We need the underside of a walking toy robot's foot. Datum: the floor under the leg's middle; x across, y back, z up.

The boot's rim lies at z 7, 57 mm wide, from y −45 to 33.5. Its screw bosses end at z 14, with 4.8 mm spigots, at (0, −20.5) and (±17, −3), for 2.6 × 10 screws. Five notches a side, 4.6 mm wide and up to z 18, at y −29, −19, −9, 1 and 11, must be filled in this part's colour.

Two 3 mm ankle pins turn at z 25, y −9 and 3, with hubs to x ±11. Two 2 mm roller axles lie at z 7, y −32.5 and 21.5, with hubs to x ±10.9. Boot ribs close over all four. Tyres are 14 mm across and reach x ±8. Between them, eight-tooth ratchets, 6 mm in tip radius, must turn as the foot moves ahead and lock when it is pushed back.

Heel load 20 N upward, against which the rear ankle pin presses down with 69 N. Annual quantity 200,000.

All pins must drop in from above and the boot must trap them, so the sole is an open ABS tray with 1.8 mm walls, moulded with its parting at the rim. Its underside lies at z 1.5, so only the tyres touch the floor.

Saddles about 2 mm thick stand just outside the hubs. The ankle slots are 3.1 mm wide and open upward. The 69 N from the rear pin bears on two slot floors: 69/(2 × 2 × 3) = about 6 MPa.

The axle slots are 3.1 mm long and give the 2 mm axles 1.1 mm of float. When the foot moves ahead, the roller trails to the back and its teeth clear a lip in front. Pushed back, it floats forward, and a tooth 0.8 mm past the edge catches under the lip. The lip is 1.3 mm thick, and the room beneath it is cored from below, which saves a slide.

Three posts carry the screw wells. The teeth that fill the boot's notches are part of the same moulding.

The model, in build123d:

```python
"""Sole. With the teeth that show in the boot's sides."""

import functools
import math
from bisect import bisect
from collections import namedtuple
from itertools import accumulate
from build123d import *

Shape = namedtuple("Shape", "rows ends full count", defaults=[20])
WALL = 1.8
DRAFT, PIN_DRAFT, FORM_DRAFT = 1.0, 0.6, 1.5
PLAY, SEAM_PLAY, GLUE = 0.2, 0.3, 0.1  # running clearance, room under the roller axles, and the gap round the teeth and behind the axles
CLOSE_PLAY = 0.1  # of the ankle pins in their slots
CLEAR_D = 2.9
SPIGOT_D = 4.8
SPIGOT_H = 1.0
WELL_D = 5.6
WELL_OD = 8.2
SEAT = 2.6
HIP_Y = -9.0
ANKLE_Z = 25.0
LINK_SPACING = 12.0
ANKLE, LINK_FOOT = (HIP_Y, ANKLE_Z), (HIP_Y + LINK_SPACING, ANKLE_Z)
THIN_ROD_D = 3.0
BOOT_Y, SOLE_Z, SOLE_TOP = -14.0, 1.5, 7.0
BOOT = Shape(((SOLE_TOP, -28.5, 28.5, 31, 47.5), (12, -28.3, 28.3, 30.7, 47), (18, -27.5, 27.5, 29.3, 45), (25, -25.5, 25.5, 25, 41), (31, -22.5, 22.5, 16.5, 35),
              (34, -20, 20, 10.5, 31), (35.5, -17.5, 17.5, 6.5, 27.5)), (None, 0), ((0.88, 0.88), (0.28, 0.66)), 16)
SOLE = Shape(((SOLE_Z, -27.3, 27.3, 29.8, 46.3), (3.5, -28.3, 28.3, 30.8, 47.3), (SOLE_TOP, -28.5, 28.5, 31, 47.5)), (0, None), BOOT.full, 7)
TEETH_Y, TOOTH_W, TOOTH_TOP = (-29, -19, -9, 1, 11), 4.6, 18.0
ANKLE_CAP = ANKLE_Z + (THIN_ROD_D + CLOSE_PLAY) / 2
SOLE_SCREWS, SOLE_POST = [(0, -20.5), (17, -3), (-17, -3)], 14.0
ROLLERS_Y = (-32.5, 21.5)
TYRE_D = 14.0
TYRE_W = 4.0
RATCHET_W = 8.0
FLOAT = 1.0
RATCHET_R = (4.6, 6.0)
AXLE_D = 2.0
SADDLE_X = 11.2
SADDLE_T = 2.0


def tan(degrees):
    return math.tan(math.radians(degrees))


def turn_of(points):
    return sum(a[0] * b[1] - a[1] * b[0] for a, b in zip(points, [*points[1:], points[0]]))


def outline(points, radius=0.0):
    """A polygon with rounded corners, as a sketch."""
    with BuildSketch() as plan:
        Polygon(*(points if turn_of(points) > 0 else points[::-1]), align=None)
        if radius:
            fillet(plan.vertices(), radius)
    return plan.sketch


def panel(x0, x1, y0, y1, radius=0.0):
    return outline([(x0, y0), (x1, y0), (x1, y1), (x0, y1)], radius)


def bar(a, b, width):
    """A round-ended bar from a to b, as a sketch."""
    with BuildSketch() as plan:
        SlotCenterPoint(((a[0] + b[0]) / 2, (a[1] + b[1]) / 2), b, width)
    return plan.sketch


class Post(BasePartObject):
    """A round post or hole, d across at z0; it narrows toward z1 by the draft (widens, if that is negative)."""

    def __init__(self, d, z0, z1, draft=PIN_DRAFT, mode=Mode.ADD):
        height, seat = abs(z1 - z0), Plane((0, 0, z0), x_dir=(0.6, 0.8, 0), z_dir=(0, 0, z1 - z0))
        super().__init__(Solid.make_cone(d / 2, d / 2 - height * tan(draft), height, seat) if draft else Solid.make_cylinder(d / 2, height, seat), mode=mode)


class Prism(BasePartObject):
    """A sketch drawn at z0 and extruded to z1; it narrows on the way by the draft (widens, if that is negative)."""

    def __init__(self, sketch, z0, z1, draft=0.0, mode=Mode.ADD):
        solids = [Solid.extrude(face.moved(Pos(0, 0, z0)), (0, 0, z1 - z0)) for face in sketch.faces()]
        if draft:
            neutral = Plane((0, 0, z0), z_dir=(0, 0, z1 - z0))
            solids = [s.draft([f for f in s.faces() if abs(f.normal_at().Z) < 0.5], neutral, draft) for s in solids]
        super().__init__(Part(solids), mode=mode)


class Rib(Prism):
    """A drafted block that has its sizes at z0."""

    def __init__(self, x0, x1, y0, y1, z0, z1, draft=PIN_DRAFT, mode=Mode.ADD):
        super().__init__(panel(x0, x1, y0, y1), z0, z1, draft, mode)


def bore_wells(spots, side, floor=0.0):
    """In a shell: the well for each screw head, its hole, and the recess for the other half's spigot."""
    with Locations(*spots):
        Post(WELL_D, floor + side * SEAT, floor + side * 45, -PIN_DRAFT, Mode.SUBTRACT)
        Post(CLEAR_D, floor, floor + side * (SEAT + 1), 0, Mode.SUBTRACT)
        Post(SPIGOT_D + 0.1, floor + side * SPIGOT_H, floor - side * 0.1, -2 * DRAFT, Mode.SUBTRACT)


def smooth(rows):
    """The sizes at any place between the rows, on curves that never overshoot them."""
    places = [row[0] for row in rows]
    rates = [[(v - u) / (b[0] - a[0]) for u, v in zip(a[1:], b[1:])] for a, b in zip(rows, rows[1:])]
    slopes = [rates[0], *([2 * p * q / (p + q) if p * q > 0 else 0 for p, q in zip(a, b)] for a, b in zip(rates, rates[1:])), rates[-1]]

    def sizes(s):
        k = min(max(bisect(places, s) - 1, 0), len(rows) - 2)
        h = places[k + 1] - places[k]
        t = (s - places[k]) / h
        return [(1 + 2 * t) * (1 - t) ** 2 * a + t * (1 - t) ** 2 * h * p + t * t * (3 - 2 * t) * b + t * t * (t - 1) * h * q
                for a, b, p, q in zip(rows[k][1:], rows[k + 1][1:], slopes[k], slopes[k + 1])]

    return sizes


def sections(rows, ends, inset, count):
    """Evenly spaced sections of a form, or of the room that lies inset under its surface."""
    given, first, last = smooth(rows), rows[0][0], rows[-1][0]

    def outside(s):
        x0, x1, up, down = given(s)
        k = math.prod(math.sqrt(1 - (0.98 * (1 - abs(s - end) / depth)) ** 2) for end, depth in zip((first, last), ends) if depth and abs(s - end) < depth)
        return (-(x0 + x1 - (x1 - x0) * k) / 2, (x0 + x1 + (x1 - x0) * k) / 2, up * k, down * k)

    def section(s):
        turns = [math.pi * (k / 40 - 0.5) for k in range(41)] if inset else [0]
        tried = [[v - inset * math.cos(t) for v in outside(min(max(s + inset * math.sin(t), first), last))] for t in turns]
        x0, x1, up, down = ((min if inset > 0 else max)(column) for column in zip(*tried))
        return (s, -x0, x1, up, down)

    start, stop = (end + way * (-0.5 * abs(inset) if depth is None else inset) for end, way, depth in zip((first, last), (1, -1), ends))
    fine = [section(start + (stop - start) * k / 300) for k in range(301)]
    run = [0, *accumulate(math.hypot(b[0] - a[0], max(abs(v - u) for u, v in zip(a[1:], b[1:]))) for a, b in zip(fine, fine[1:]))]
    marks = [(min(bisect(run, at := run[-1] * k / (count - 1)) - 1, 299), at) for k in range(count)]
    return [section(fine[i][0] + (fine[i + 1][0] - fine[i][0]) * (at - run[i]) / (run[i + 1] - run[i])) for i, at in marks]


def arch(a, b, height, full, sink, lean=0.0, draft=FORM_DRAFT):
    """An arch that stands on a and b. full: how far its sides rise and its top spreads (0.55 an ellipse, 1 nearly square)."""
    a, b, (rise, spread) = Vector(*a), Vector(*b), full
    along, middle, way = (b - a).normalized(), (a + b) / 2, math.copysign(1, height)
    half, aside = (b - a).length / 2, Vector(-along.Y, along.X)
    waist = half - tan(draft) * rise * abs(height)
    poles = [(-half, -way * sink), (-waist, rise * height), (-spread * waist, height), (spread * waist, height), (waist, rise * height), (half, -way * sink)]
    return Edge.make_bspline([middle + along * u + aside * (lean * way * z) + Vector(0, 0, z) for u, z in poles], [0, 0, 0, 0, 0.5, 0.5, 1, 1, 1, 1], 3)


def closed(edge):
    return Wire([edge, Edge.make_line(edge @ 1, edge @ 0)])


@functools.cache
def form(shape, side, inset=0.0, sink=0.4):
    """A smooth solid along Y through a Shape's rows. side 1 or -1: the half above or below the parting, which reaches a little past it; 0: the whole."""
    rows, wires = sections(shape.rows, shape.ends, inset, shape.count), []
    middle, reach = (rows[0][0] + rows[-1][0]) / 2, (rows[-1][0] - rows[0][0]) / 2
    for s, x0, x1, up, down in rows:
        if side:
            wires.append(closed(arch((x0, s), (x1, s), up if side > 0 else -down, shape.full[side < 0], sink + abs(inset) / 4, (middle - s) / reach * tan(DRAFT))))
        else:
            wires.append(Wire([arch((x0, s), (x1, s), up, shape.full[0], 0, 0, 0), arch((x1, s), (x0, s), -down, shape.full[1], 0, 0, 0)]))
    return Solid.make_loft(wires)


UPRIGHT = Pos(0, BOOT_Y) * Plane.XZ.location
AXLE_Z = TYRE_D / 2


def boot_body(inset=0.0):
    return UPRIGHT * form(BOOT, 0, inset)


def along_x(sketch, x0, x1, mode=Mode.ADD):
    """A sketch in y and z, extruded across the foot."""
    with Locations(Plane.YZ.location):
        Prism(sketch, x0, x1, 0, mode)


@functools.cache
def tooth_cutters(gap=0.0, back=0.0):
    """The notches in the sides of the boot, which the sole's teeth fill."""
    with BuildPart() as cutters:
        for y in TEETH_Y:
            w, side = TOOTH_W / 2 - gap, Axis((0, y + (TOOTH_W / 2 if y > BOOT_Y else -TOOTH_W / 2), TOOTH_TOP - 1), (1, 0, 0))
            inner = max(point.X for point, _ in boot_body().find_intersection_points(side)) - 1.3 - back
            profile = outline([(y - w - 0.4, 2.5), (y + w + 0.4, 2.5), (y + w - 0.1, TOOTH_TOP - gap), (y - w + 0.1, TOOTH_TOP - gap)], 1.7)
            for way in (1, -1):
                with BuildPart():
                    along_x(profile, way * (inner - 1), way * 32)
                    Rib(*sorted((way * inner, way * 40)), y - 6, y + 6, TOOTH_TOP + 1, 0, -PIN_DRAFT, Mode.INTERSECT)
    return cutters.part


def pawl_rooms():
    """Under each pawl lip; they are cored from below."""
    with BuildPart() as rooms:
        for y in ROLLERS_Y:
            Rib(-RATCHET_W / 2, RATCHET_W / 2, y - FLOAT - AXLE_Z - 0.2, y - 5, AXLE_Z, 0, -DRAFT)
    return rooms.part


floor = SOLE_Z + WALL
with BuildPart() as room:
    add(UPRIGHT * form(SOLE, 0, WALL))
    add(tooth_cutters(GLUE), mode=Mode.SUBTRACT)
with BuildPart() as teeth:
    add(tooth_cutters(GLUE))
    add(boot_body(-0.25), mode=Mode.INTERSECT)
    Rib(-40, 40, -60, 40, SOLE_TOP, 0, 0, Mode.SUBTRACT)
with BuildPart() as sole:
    add(UPRIGHT * form(SOLE, 0))
    add(room.part, mode=Mode.SUBTRACT)
    add(teeth.part)
    for way in (1, -1):
        x0, x1 = sorted((way * (SADDLE_X + 0.05), way * (SADDLE_X + SADDLE_T)))
        Rib(x0, x1, HIP_Y - 3.6, LINK_FOOT[0] + 3.6, ANKLE_CAP, floor - 0.5, -0.5)
        for y in ROLLERS_Y:
            Rib(x0, x1, y - FLOAT - 3, y + 2.6, AXLE_Z + AXLE_D / 2, floor - 0.5, -0.5)
    for y, z in (ANKLE, LINK_FOOT):
        along_x(bar((y, z), (y, z + 6), THIN_ROD_D + CLOSE_PLAY), -15, 15, Mode.SUBTRACT)
    for y in ROLLERS_Y:
        along_x(panel(y - FLOAT - AXLE_D / 2, y + AXLE_D / 2 + GLUE, AXLE_Z - AXLE_D / 2 - SEAM_PLAY, 12, 0.5), -15, 15, Mode.SUBTRACT)
        Rib(-2.5, 2.5, y - FLOAT - AXLE_Z - 1.6, y - RATCHET_R[1] - PLAY, AXLE_Z + 1.3, floor - 0.5, -DRAFT)
        Prism(panel(-RATCHET_W / 2 - TYRE_W - 0.6, RATCHET_W / 2 + TYRE_W + 0.6, y - FLOAT - 6.5, y + 6.5, 1), 0, floor, 0, Mode.SUBTRACT)
    add(pawl_rooms(), mode=Mode.SUBTRACT)
    with Locations(*SOLE_SCREWS):
        Post(WELL_OD, SOLE_POST, floor - 0.5, -PIN_DRAFT)
    bore_wells(SOLE_SCREWS, -1, SOLE_POST)

result = sole.part
```
